Four of these uprights carry the top of a robot pedestal, one under each corner of an 880 mm square. Each stands on a floor plate whose upper face is 20 mm above the floor, and ends under the top at 875 mm. On two adjoining sides it meets 100 mm square rails, between 775 and 875 mm, and 60 mm square braces whose axes arrive 230 mm above the floor, 32° from vertical. An emergency stop puts about 44 kN along one leg; the robot's swing adds 5.4 kN sideways at the floor, at right angles to the line from the square's centre. Any sway is magnified at a tool 2.7 m out. Yearly need: 2,000.

Strength is the smaller question here. A 100 x 100 x 10 mm square tube has about 3,340 mm² of section, so 44 kN gives 13 MPa. The side force works over the 210 mm between floor plate and brace and adds roughly 16 MPa. S235 takes both easily.

Sway decides the wall. With 5 mm instead of 10, the tube would lose about 40% of its bending stiffness. A square section also offers flat faces to the rails and braces on both sides, where a round tube would need shaped ends.

The neighbours leave 855 mm between floor plate and top. The piece is stock tube sawn square at both ends, with no holes, and everything else is done by welding.

CAD program (OpenSCAD, mm):

```openscad
// Leg. Z runs up from its foot on the floor plate, 20 mm above the floor.

$fn = 96;

pedestal_h = 900;
table_t = 25;
leg_w = 100;
leg_wall = 10;
sole_t = 20;

table_z = pedestal_h - table_t;
leg_l = table_z - sole_t;

module oblong(w, h, r) {
    offset(r = r)
        square([w - 2 * r, h - 2 * r], center = true);
}

module box_tube(w, wall) {
    difference() {
        oblong(w, w, 2 * wall);
        oblong(w - 2 * wall, w - 2 * wall, wall);
    }
}

linear_extrude(height = leg_l)
    box_tube(leg_w, leg_wall);
```
